Between a robot's last motor and its reducer sits this piece, which also closes the wrist from below. Its outer face is zero: there the reducer seats (55 across, pilot 38 × 3, six M3 on 49), and behind it a 40 mm square motor (pilot 30, four M4 on 46) must have its 25 mm shaft end 8 mm beyond that face. The wrist's floor lies 8 behind it, 76 long between guards 58 apart, with a 60 × 51 opening (y −27 to 24), M4 threads at (±33.5, ±14) and 4 mm dowel holes at (±33.5, 0). Two air lines must pass at (26, ±20), with an M5 fitting of 3.5 mm thread on each side. The drive peaks at 18 N m, the tool pulls with 180 N, spray reaches the outside, and 300 are needed a year.

Motor and reducer share one shaft line, so their pilots have to be bored together. I mill the piece from a 6061 block and cut both pilots, 38 and 30, in the same set-up.

The shaft fixes the length: 25 − 8 = 17 mm from face to face. Only the 40 mm square boss is that deep, and it goes through the wrist's opening. The plate round it is 8 thick, 76 long and 57.8 wide, which leaves 0.1 to each guard.

Eight millimetres also suit the air lines. One M5 thread runs right through, and the fittings from both sides take 3.5 each, with 1 to spare. The air needs no drilled channels.

Four M4 screws hold the piece in the wrist. Two dowels, 67 apart, place it and carry the torque: 18 / 0.067 = 270 N on each. Their holes are reamed through, with a position tolerance of 0.02, so that two round pins fit.

The piece has no groove for a ring, so flange sealant keeps the spray out. It goes under the reducer and on the whole of the wrist's floor, round the screw and dowel holes too. Along one guard the plate covers only 28.9 − 27 = 1.9 mm of floor, and there the sealant must not break off.

The model, in build123d:

```python
"""J6 adapter."""

import math
from typing import NamedTuple
from build123d import *

LEAD_IN = 0.5  # chamfer of seats and spigots
FINE_PITCH = {12: 1, 20: 1.5}  # M12 and M20 are fine threads
PITCH = {3: 0.5, 4: 0.7, 5: 0.8, 6: 1, 8: 1.25, 10: 1.5, **FINE_PITCH}
TAP_DRILL = {3: 2.5, 4: 3.3, 5: 4.2, 6: 5, 8: 6.8, 10: 8.5, 12: 11, 20: 18.5}
CLEARANCE = {3: 3.4, 4: 4.5, 5: 5.5, 6: 6.6, 8: 9, 10: 11}
COUNTERBORE = {3: 6, 4: 8, 5: 10, 6: 11}
COUNTERSINK = 2.24  # ISO 10642 head, in diameters
DRILL_POINT = 140
RUN_OUT = 2.5  # pitches of drilled hole under a blind thread
REAM_STOCK, REAM_RUN_OUT = 0.2, 0.8  # a reamed hole is drilled so much smaller, and so much deeper
CUT = Mode.SUBTRACT


class Holes(NamedTuple):
    """A pattern of holes that enter at the plane `on`, whose normal points out of the metal."""
    on: Plane
    at: list
    kind: str  # tap, tap through, clear, countersunk, plain, ream or ream through
    size: float  # the screw's, or the diameter of a plain or reamed hole
    depth: float
    sink: float = 0  # depth of a counterbore


class Seat(NamedTuple):
    """A machined bore with a flat floor and a lead-in."""
    on: Plane
    d: float
    depth: float


def level(z, way=1):
    return Plane((0, 0, z), x_dir=(1, 0, 0), z_dir=(0, 0, way))


def polar(r, angle):
    return r * math.cos(math.radians(angle)), r * math.sin(math.radians(angle))


def circle_of(pcd, count, first=0):
    return [polar(pcd / 2, first + 360 * k / count) for k in range(count)]


def both_y(*points):
    return [(x, way * y) for x, y in points for way in (1, -1)]


def flipped(points):
    """A pattern as the mating face sees it."""
    return [(x, -y) for x, y in points]


def both_x(*points):
    return [(way * x, y) for x, y in points for way in (1, -1)]


def slope(angle):
    return math.tan(math.radians(angle))


def outline(points, on=Plane.XY):
    """A polygon as a sketch; a third number rounds that corner."""
    with BuildSketch(on) as sketch:
        with BuildLine():
            Polyline(*[p[:2] for p in points], close=True)
        make_face()
        for p in points:
            if len(p) > 2:
                fillet(sketch.vertices().sort_by_distance((*p[:2], 0))[0], p[2])
    return sketch.sketch


def spin(points, on=Plane.XY, mode=Mode.ADD):
    """Revolves (radius, height) points about the plane's normal."""
    revolve(outline(points, Plane(on.origin, on.x_dir, -on.y_dir)), Axis(on.origin, on.z_dir), mode=mode)


def bore(*seats):
    for on, d, depth in seats:
        spin([(0, 0), (d / 2 + LEAD_IN, 0), (d / 2, -LEAD_IN), (d / 2, -depth), (0, -depth)], on, CUT)


def drill(*patterns):
    for on, at, kind, size, depth, sink in patterns:
        r = (CLEARANCE[size] if kind in ("clear", "countersunk") else size) / 2
        if kind in ("tap", "ream"):
            core, floor = (TAP_DRILL[size] / 2, depth + RUN_OUT * PITCH[size]) if kind == "tap" else (r - REAM_STOCK / 2, depth + REAM_RUN_OUT)
            wall = [(r, 0), (r, -depth), (core, -depth), (core, -floor), (0, -floor - core / slope(DRILL_POINT / 2))]
        elif kind == "countersunk":
            head = COUNTERSINK * size / 2
            wall = [(head, 0), (r, r - head), (r, -depth), (0, -depth)]
        elif sink:
            wall = [(COUNTERBORE[size] / 2, 0), (COUNTERBORE[size] / 2, -sink), (r, -sink), (r, -depth), (0, -depth)]
        else:
            wall = [(r, 0), (r, -depth), (0, -depth)]
        with BuildPart(mode=Mode.PRIVATE) as tool:
            spin([(0, 0), *wall])
        with Locations(on), Locations(*at):
            add(tool.part, mode=CUT)


class Servo(NamedTuple):
    """220 V AC servo motor with 24 V spring brake, multi-turn absolute encoder and one hybrid socket.
    The flange's face is z = 0, the shaft points to +z and the socket to +x."""
    watts: int
    frame: float
    length: float
    flange: float
    pilot: float
    pilot_height: float
    pcd: float
    screw: int
    shaft: float
    shaft_length: float
    key: float
    key_length: float
    end_screw: int
    brake: float
    encoder: float
    grams: int
    torque: float  # rated, N m
    amps: float  # rated

    def holes(self):
        return circle_of(self.pcd, 4, 45)

    def socket(self):
        """Where the cable enters an angled plug; it leaves toward -z."""
        return self.frame / 2 + SOCKET[0] / 2, 0, self.encoder + self.brake - self.length

    def socket_top(self):
        """Where the cable enters a straight plug; it leaves toward +x."""
        return self.frame / 2 + SOCKET[0], 0, self.socket()[2] + SOCKET[2] / 2


SOCKET = 8, 12, 16  # height, width and length of a motor's socket with its keyed plug
SERVO_100 = Servo(100, 40, 100, 5, 30, 2.5, 46, 4, 8, 25, 3, 8, 3, 28, 20, 650, 0.32, 1.1)
SERVO_50 = SERVO_100._replace(watts=50, length=86, grams=520, torque=0.16)


class CupUnit(NamedTuple):
    """Strain-wave unit of cup type with a crossed-roller output. The flange's input face is z = 0."""
    size: int
    ratio: int
    od: float
    flange: float
    pcd: float
    screws: int
    screw: int
    body: float
    length: float
    pilot: float
    output: float
    output_depth: float
    output_at: list
    output_screw: int
    thread: float
    hub: float  # the wave generator's hub stands out so far on the input side
    bore: float  # through the output
    grams: int
    torque: tuple  # rated and peak, N m
    pin: tuple = ()  # the output's dowel hole: diameter, radius and angle

    def spline(self):
        return self.size * 2.54

    def holes(self):
        return Holes(level(self.flange), circle_of(self.pcd, self.screws, 180 / self.screws), "clear", self.screw, self.flange)

    def output_holes(self):
        return Holes(level(self.length), self.output_at, "plain", self.output_screw, self.thread)

    def output_pin(self):
        return Holes(level(self.length), [polar(*self.pin[1:])], "plain", self.pin[0], PIN_HOLE)


UNIT_PILOT = 3  # height of a cup unit's pilot
PIN_HOLE = 6
J6_OUTPUT_AT = [polar(14.5, a + b) for a in (90, 180, 270) for b in (-13, 13)]
J6_UNIT = CupUnit(14, 100, 55, 20, 49, 6, 3, 55, 23, 38, 36, 9, J6_OUTPUT_AT, 3, 7, 3, 0, 350, (5.4, 19))
DIAMOND_PINS = {"Deck dowel": (5, 12), "Turret dowel": (5, 20), "Adapter dowel": (5, 16), "Collar dowel": (4, 10), "J4 output dowel": (3, 12)}
DIAMOND_PRESS = 0.02  # the shank's seat is cut with an undersize reamer, so that the pin can't turn
FITTING = (5, 3.5, 8, 14)


class LineJoint(NamedTuple):
    unit: CupUnit
    servo: Servo
    adapter: float  # from the motor's face to the unit's
    flange: float  # thickness of the adapter's flange
    spigot: float
    o_ring: float
    washer: float  # thickness of the retaining washer

    def motor(self):
        return Pos(0, 0, -self.adapter)

    def shoulder(self):
        return self.servo.pilot_height + 0.5 - self.adapter

    def tip(self):
        return self.servo.shaft_length - self.adapter

    def motor_holes(self):
        return Holes(level(-self.adapter, -1), self.servo.holes(), "tap", self.servo.screw, {4: 8, 5: 10.5}[self.servo.screw])

    def tie_holes(self):
        """Not used here: on larger joints two sunk screws hold adapter and reducer together."""
        return Holes(level(-self.flange, -1), circle_of(self.unit.pcd, 2), "clear", 4, self.flange, 4.4)

    def pin_hole(self):
        """Not used here: on larger joints one dowel clocks reducer, adapter and link."""
        return Holes(level(0), [(0, self.unit.pcd / 2)], "ream through", ADAPTER_PIN - DIAMOND_PRESS, self.flange)

    def unit_holes(self):
        return Holes(level(0, -1), self.tie_holes().at, "plain", 4, self.unit.flange), Holes(level(0, -1), flipped(self.pin_hole().at), "plain", ADAPTER_PIN, PIN_HOLE)


ADAPTER_PIN, ADAPTER_PIN_LENGTH = DIAMOND_PINS["Adapter dowel"]
J6_DRIVE = LineJoint(J6_UNIT, SERVO_50, 17, 8, 0, 0, 1.5)


def adapter_bores(drive):
    """The unit's pilot, the through bore that takes the motor's pilot, and that bore's mouth on the motor's side."""
    return [Seat(level(0), drive.unit.pilot, UNIT_PILOT + 0.5), Seat(level(-UNIT_PILOT - 0.5), drive.servo.pilot, drive.adapter - UNIT_PILOT - 0.5),
            Seat(level(-drive.adapter, -1), drive.servo.pilot, drive.servo.pilot_height)]


WRIST_BLOCK = 38
WRIST_NOSE = -63
EAR_INNER = 29
J6_SCREW_AT = both_y(*both_x((33.5, 14)))
J6_DOWEL_AT = both_x((33.5, 0))
AIR_PORT_AT = both_y((26, 20))
WRIST_FLOOR = WRIST_NOSE + J6_DRIVE.flange
WRIST_J6_PINS = Holes(level(WRIST_FLOOR, -1), J6_DOWEL_AT, "ream", 4, 6)
J6_ADAPTER_SIZE, J6_BOSS_ROUND = (2 * WRIST_BLOCK, 2 * EAR_INNER - 0.2), 4
J6_ADAPTER_HOLES = [Holes(level(0), J6_SCREW_AT, "clear", 4, J6_DRIVE.flange), Holes(level(0), J6_UNIT.holes().at, "tap", 3, 5.8),
                    Holes(level(0), flipped(AIR_PORT_AT), "tap through", FITTING[0], J6_DRIVE.flange), J6_DRIVE.motor_holes(),
                    Holes(level(0), J6_DOWEL_AT, "ream through", WRIST_J6_PINS.size, J6_DRIVE.flange)]


def j6_adapter_sketches():
    with BuildSketch() as plate:
        RectangleRounded(*J6_ADAPTER_SIZE, 1)
    with BuildSketch() as boss:
        RectangleRounded(SERVO_50.frame, SERVO_50.frame, J6_BOSS_ROUND)
    return plate.sketch, boss.sketch


plate, boss = j6_adapter_sketches()
with BuildPart() as adapter:
    extrude(plate, amount=-J6_DRIVE.flange)
    extrude(boss, amount=-J6_DRIVE.adapter)
    bore(*adapter_bores(J6_DRIVE))
    drill(*J6_ADAPTER_HOLES)

result = adapter.part
```
